A drone's spray tank hangs between four tubular legs, and a clamp on each leg carries a quarter of it. That makes 12,000 clamps a year.

Datum: the leg's axis, at the clamp's mid-height.
- The leg is an aluminium tube, 18 mm across, with no hole at this place. The clamp is slid on from the leg's free end, and its height is set at assembly.
- The tank's flat flank runs parallel to the leg, 13.5 mm from its axis.
- Two M5 threads in the flank lie 18.5 mm to either side of the leg's axis, at mid-height. Their screws go in from the leg's side, with heads 9.5 mm across.
- Tank, liquid and battery weigh about 16 kg. A hard landing on one side doubles that and may put it all on two clamps, so each must hold 160 N along the leg.
- Vibration, fertiliser and pesticide.

Because the leg has no hole here and the height is set at assembly, the clamp must hold by friction. It is a slit ring, 25 mm outside, whose two ears an M3 screw draws together on the side away from the tank. With only 500 N in the screw and a friction of 0.2, it holds 2 x 0.2 x 500 = 200 N, against the 160 N asked.

A flat foot, 51 mm wide and 4 mm thick, lies on the tank. The ring clears the M5 heads by a little over 1 mm, so they can be driven straight in. The clamp is 24 mm tall, which spreads the load on the tank's soft flank.

Glass-filled nylon keeps the screw's tension better than a plain grade and doesn't corrode. The mould parts at mid-height, with draft both ways, and the cross holes are drilled afterwards.

The part in CadQuery (millimetres):

```python
"""Tank clamp."""

from math import radians, tan
import cadquery as cq

FINE_DRAFT = 0.7
CLEARANCE = {3: 3.4, 4: 4.5, 5: 5.5}
LEG_D = 18
RING_D, EAR_Y, EAR_TIP, EAR_SCREW_X, SLIT = 25, 6.5, 21, 16, 2
TANK_CLAMP_H = 24
TANK_CLAMP_FOOT = 13.5
TANK_SCREW_Y = 18.5
FOOT_T = 4

half = TANK_CLAMP_H / 2
spread = half * tan(radians(FINE_DRAFT))
foot_y = TANK_SCREW_Y + 7

# Ring, ears and foot, with the foot's corners and its joints to the ring rounded
section = (
    cq.Sketch()
    .circle(RING_D / 2)
    .push([(EAR_TIP / 2, 0)])
    .rect(EAR_TIP, 2 * EAR_Y)
    .reset()
    .push([(FOOT_T / 2 - TANK_CLAMP_FOOT, 0)])
    .rect(FOOT_T, 2 * foot_y)
    .reset()
    .clean()
    .vertices(">X")
    .fillet(2)
    .reset()
    .vertices(
        cq.selectors.BoxSelector(
            (-TANK_CLAMP_FOOT - 0.1, -foot_y - 1, -1),
            (FOOT_T - TANK_CLAMP_FOOT + 0.1, foot_y + 1, 1),
        )
    )
    .fillet(1)
    .reset()
)

# Bore and slit of a ring that is parted in its middle
bore = cq.Workplane(obj=cq.Solid.makeCone(LEG_D / 2, LEG_D / 2 + spread, half))
slit = (
    cq.Workplane("YZ")
    .polyline([
        (-SLIT / 2, 0),
        (SLIT / 2, 0),
        (SLIT / 2 + spread, half),
        (-SLIT / 2 - spread, half),
    ])
    .close()
    .extrude(EAR_TIP + 1)
)

clamp = (
    cq.Workplane("XY")
    .placeSketch(section)
    .extrude(half, taper=FINE_DRAFT)
    .cut(bore)
    .cut(slit)
    .mirror("XY", union=True)
)

ear_hole = (
    cq.Workplane("XZ")
    .center(EAR_SCREW_X, 0)
    .circle(CLEARANCE[3] / 2)
    .extrude(EAR_Y + 1, both=True)
)
foot_holes = (
    cq.Workplane("YZ", origin=(-TANK_CLAMP_FOOT - 1, 0, 0))
    .pushPoints([(-TANK_SCREW_Y, 0), (TANK_SCREW_Y, 0)])
    .circle(CLEARANCE[5] / 2)
    .extrude(FOOT_T + 2)
)

result = clamp.cut(ear_hole).cut(foot_holes)
```
